The arc of the mercury lamp in our mask aligner must be brought to the height of the collector lens, within 0.5 mm. I want a hand screw under the lamp house that raises and lowers the lamp by 2 mm each way.

Distances are downward from the underside of the house, at mid travel.

- The lamp stands on a steel stem, 19.95 mm in diameter, whose flat foot is at 16 mm. It is keyed and cannot turn. Stem and lamp weigh about 3 N and simply rest on the screw.
- The aluminium mount has an M24 x 1 thread from 16 to 34 mm, where it ends.
- A fixed 4.5 mm pin in the mount, centred at 22.25 mm, points at the axis and stops 8.2 mm from it. It must end the travel both ways.
- A cable clip below the mount comes within 18.5 mm of the axis.

The house may reach an estimated 58 °C. Plan for 40 a year.

One turn of an M24 x 1 thread moves the arc 1 mm, so 0.1 mm is a 36° turn, easy to set by hand. The load is only 3 N. The screw is turned from C45 steel and blackened; steel runs better in the aluminium mount than aluminium would.

The stem stands on a flat tip 19.5 mm across, which passes through the thread. Behind it is a neck 15 mm in diameter and 8.5 mm long. The 4.5 mm pin runs in this neck, which leaves (8.5 − 4.5) / 2 = 2 mm of travel each way. The tip overlaps the pin by 9.75 − 8.2 = 1.55 mm, so the screw cannot be wound out by mistake.

The grip is 30 mm in diameter, 3.5 mm clear of the cable clip, and 38 mm long, so the fingers can hold it without touching the mount. At mid travel it starts 4 mm below the mount, and at the top it is still 2 mm clear. The pin therefore ends the travel, not the grip.

Bare, the grip is too hot to hold for long. It gives off only about 1.5 W, which costs less than 2 °C along the steel, so with the house at 58 °C it reaches about 56 °C. Bare metal can burn the skin within a minute from about 51 °C, 5 °C less. A silicone sleeve 1.5 mm thick, closed at its lower end, is therefore stretched over the whole grip. Silicone can be held for a minute at up to about 60 °C, which is above even the house's 58 °C, and at 33 mm across the sleeve still clears the cable clip by 2 mm.

The model, in CadQuery:

```python
"""Lamp screw. The lamp's stem stands on its tip; a dog in the neck behind the tip ends its travel.

z points up from the tip, which is 16 mm below the underside of the house at mid travel.
"""

import cadquery as cq

ARC_TRAVEL = 2
DOGS = {3: (4, 1.8, 2), 6: (8, 3.1, 4.5)}  # small head across and high, dog point
LAMP_NECK = -2, -2 - 2 * ARC_TRAVEL - DOGS[6][2]  # from the tip of the lamp screw


def turned(*profile):
    """Revolves a closed profile of (diameter, z) about the z axis."""
    points = [(d / 2, z) for d, z in profile]
    return cq.Workplane("XZ").polyline(points).close().revolve(360, (0, 0), (0, 1))


def relief(d, pitch, z0, z1):
    """The groove in which an outside thread runs out."""
    root = d - 1.5 * pitch
    return (root, z0), (root, z1), (d, z1)


def lead_in(d, z, size):
    """Chamfers the upper end of a shank at z."""
    return (d, z - size), (d - 2 * size, z)


collar, neck = LAMP_NECK
piece = turned(
    (0, -60),
    (30, -60),  # the grip, over which a silicone sleeve 1.5 thick is stretched
    (30, -22),
    *relief(24, 1, -22, -20),
    *lead_in(24, neck, 0.7),
    (15, neck),
    (15, collar),
    (19.5, collar),
    (19.5, 0),
    (0, 0),
)

result = piece.faces("<Z").edges("%CIRCLE").fillet(2)
```
